A robot's flat head ring, with two eyes on it, stands above an open head box. One post on each side joins ring and box; both should be the same piece. Two a year.

Datum: the ring's underside, midway between the two eye screws.
- The eye screws are M2, 3.5 mm ahead of and behind the datum. They come down through eye foot, ring and post.
- The box's side wall is square to the ring. Its outer face is 11.5 mm outward of the datum.
- The wall has two M2 holes 29 mm below the ring's underside, 7 mm ahead of and behind the datum.
- When the robot lies on its back or side it rests partly on the ring: allow 8.5 N on each post, in any direction along the ring.
- A screwdriver must reach the wall screws from outside.

Two faces at right angles, joined by one bend, are all this needs. A small top tab lies under the ring, and a leg runs down the outside of the wall, where its screws are easy to reach. The eye's own two screws clamp the tab as well, so the ring needs no further fastening here.

I use 1.5 mm 5052-H32, laser cut. A sideways push on the ring is the hard case, since it bends the leg across its thin direction: 8.5 x 29 = 247 N mm at the wall screws, about 30 MPa. So the leg widens from 24 mm at the bend to about 30 mm, which leaves room for an 11 mm hole in its middle.

All holes lie symmetrically ahead of and behind the datum, so the same piece turned half round fits the other side.

The part in FreeCAD (millimetres):

```python
"""Ring post. Carries the ring and an eye; the origin is midway between the eye screws, on the tab's underside, 1.5 below the ring's."""

import math

import FreeCAD as App
import Part
from FreeCAD import Vector

THIN = 1.5
M2_CLEAR = 2.4
HEAD_HALF = 36
EYE_X = 24.5
POST_Y, POST_WIDTH, POST_PITCH, POST_DROP = 11, 24, 14, 26  # behind the ring's centre; the side screws
EYE_SCREWS = [POST_Y - 3.5, POST_Y + 3.5]


def outline(*points):
    """A polygon in the XY plane; a third number rounds that corner."""
    corners = [Vector(p[0], p[1], 0) for p in points]
    arcs, ends = [], []
    for i, p in enumerate(points):
        corner = corners[i]
        if len(p) < 3:
            arcs.append(None)
            ends.append((corner, corner))
            continue
        r = p[2]
        back = (corners[i - 1] - corner).normalize()
        ahead = (corners[(i + 1) % len(corners)] - corner).normalize()
        half_angle = back.getAngle(ahead) / 2
        reach = r / math.tan(half_angle)
        start, end = corner + back * reach, corner + ahead * reach
        middle = corner + (back + ahead).normalize() * (r / math.sin(half_angle) - r)
        arcs.append(Part.Arc(start, middle, end).toShape())
        ends.append((start, end))
    edges = []
    for i, arc in enumerate(arcs):
        if arc:
            edges.append(arc)
        edges.append(Part.LineSegment(ends[i][1], ends[(i + 1) % len(ends)][0]).toShape())
    return Part.Face(Part.Wire(edges))


def both_sides(*points):
    """The right half of an outline, followed by its mirror image."""
    return [*points, *[(-p[0], *p[1:]) for p in reversed(points) if p[0]]]


def holes(d, *centres):
    return [Part.makeCylinder(d / 2, THIN + 2, Vector(x, y, -1)) for x, y in centres]


edge, half = HEAD_HALF - EYE_X - THIN, POST_WIDTH / 2

tab = outline((edge, -half), (edge, half), (-4, half, 4), (-4, -half, 4)).extrude(Vector(0, 0, THIN))
tab = tab.cut(holes(M2_CLEAR, *[(0, y - POST_Y) for y in EYE_SCREWS]))

# the bend, down from the tab's edge, with an inner radius of THIN
section = Part.Face(Part.makePolygon([
    Vector(edge, -half, 0),
    Vector(edge, half, 0),
    Vector(edge, half, THIN),
    Vector(edge, -half, THIN),
    Vector(edge, -half, 0),
]))
bend = section.revolve(Vector(edge, 0, -THIN), Vector(0, 1, 0), 90)

# the flange, drawn flat: x along the bend, y away from it
flange = outline(
    *both_sides((half, 0), (half, 3, 4), (half + 4, 9, 10), (half + 1, POST_DROP + 5, 6))
).extrude(Vector(0, 0, THIN))
flange = flange.cut(
    holes(11, (0, 11.5))
    + holes(M2_CLEAR, (-POST_PITCH / 2, POST_DROP), (POST_PITCH / 2, POST_DROP))
)
upright = App.Rotation(Vector(0, -1, 0), Vector(0, 0, -1), Vector(1, 0, 0), "ZXY")
flange = flange.transformed(App.Placement(Vector(edge + THIN, 0, -THIN), upright).toMatrix())

result = tab.fuse([bend, flange]).removeSplitter()
Part.show(result)
```
